This frame carries a spindle converter's electronics, earths them, and passes 12 W, or 21 W while braking, to a cabinet panel and still air at 40 °C; 1,000 are needed a year, within 150 x 125 x 50 mm and 150 g. From its front left bottom corner (x right, y back, z up), press-in standoffs for a 132 x 108 board stand at (5, 5), (127, 5), (5, 83.5), (127, 103), (65.8, 43.3) and (96.6, 67.7), and press-in panel nuts at x 26, 66 and 106 in rows at y 32 and 92, all needing 4.2 holes, with a 3 mm press-in stud at (123.2, 70.7). A transistor bar, 117 long from x 5 and standing from z 19.5 to 39.5, has its flat back at y 109 and takes M3 countersunk screws from behind at x 9.9, 36.1, 59.7, 83.3 and 106.9, z 29.5, with nothing proud of the rear face.

The frame needs a floor for the board and a wall for the bar, so one sheet bent once gives both, with no joint between them in the heat or earth path. It is 132 x 111 x 42 in 2 mm aluminium 5052-H32. The floor's underside lies on the panel, and the other faces leave 0.026 m² to the air, which at 8 W/m²K would shed 12 W only with a rise of 58 K; so 12 W needs the panel too, and 21 W all the more. It weighs about 105 g, in steel 310 g.

The inside bend radius is 2, one thickness. The outline is laser-cut, and the holes are drilled after bending in a jig. The press-in parts bear no undersize, and the rear right hole ends only 1.9 from the bend, where one cut flat could be pulled out of round.

The five rear holes are 3.6, countersunk to 6.3. The sink is 1.35 deep, so 0.65 of full bore is left in the sheet and the heads lie flush. The free corners have a radius of 0.5.

The part in build123d (millimetres):

```python
"""Chassis."""

from build123d import *

WIDTH, DEPTH, HEIGHT = 132, 111, 42
SHEET, CORNER_R = 2, 0.5
BEND_R = 2  # one thickness, the least for this temper
UPRIGHT_Y = DEPTH - SHEET
M3 = 3
CLINCH_HOLE = 4.2  # drilled: clinch nuts and standoffs bear no undersize
MOUNT_FIRST, MOUNT_PITCH = (26, 32), (40, 60)  # grid of the six mounting nuts
MOUNTS = [(MOUNT_FIRST[0] + i * MOUNT_PITCH[0], MOUNT_FIRST[1] + k * MOUNT_PITCH[1]) for k in range(2) for i in range(3)]
BOARD_DEPTH = 108
POST_INSET = 5
POSTS = [(POST_INSET, POST_INSET), (WIDTH - POST_INSET, POST_INSET), (POST_INSET, 83.5), (WIDTH - POST_INSET, BOARD_DEPTH - POST_INSET), (65.8, 43.3), (96.6, 67.7)]
BAR_Z = 19.5
BAR_H = 20
FET_LONE_X = 15.8
FET_ROW_X = 42
FET_PITCH = 11.8
FET_XS = [FET_LONE_X] + [FET_ROW_X + k * FET_PITCH for k in range(7)]
BAR_SCREWS = [(FET_XS[k] - FET_PITCH / 2, BAR_Z + BAR_H / 2) for k in (0, 1, 3, 5, 7)]  # x, z: from behind, beside the transistors
BRAKE_AT = (123.2, 70.7)
SINK_D, SINK_HOLE = 6.3, 3.6  # countersink for the bar's M3 screws, ISO 15065, on a coarse clearance hole that leaves a land in the sheet
BAR_SCREW_PLACES = [Location((x, DEPTH, z), (-90, 0, 0)) for x, z in BAR_SCREWS]

with BuildPart() as chassis:
    with BuildSketch(Plane.YZ) as angle:
        Polygon((0, 0), (DEPTH, 0), (DEPTH, HEIGHT), (UPRIGHT_Y, HEIGHT), (UPRIGHT_Y, SHEET), (0, SHEET), align=None)
        fillet(angle.vertices().sort_by_distance((UPRIGHT_Y, SHEET))[0], BEND_R)
        fillet(angle.vertices().sort_by_distance((DEPTH, 0))[0], BEND_R + SHEET)
    extrude(amount=WIDTH)
    fillet(chassis.edges().filter_by(Axis.Z).group_by(Axis.Y)[0] + chassis.edges().filter_by(Axis.Y).group_by(Axis.Z)[-1], CORNER_R)
    with Locations(*POSTS, *MOUNTS):
        Hole(CLINCH_HOLE / 2)
    with Locations(BRAKE_AT):
        Hole(M3 / 2)
    with Locations(*BAR_SCREW_PLACES):
        CounterSinkHole(SINK_HOLE / 2, SINK_D / 2, SHEET, 90)

result = chassis.part
```
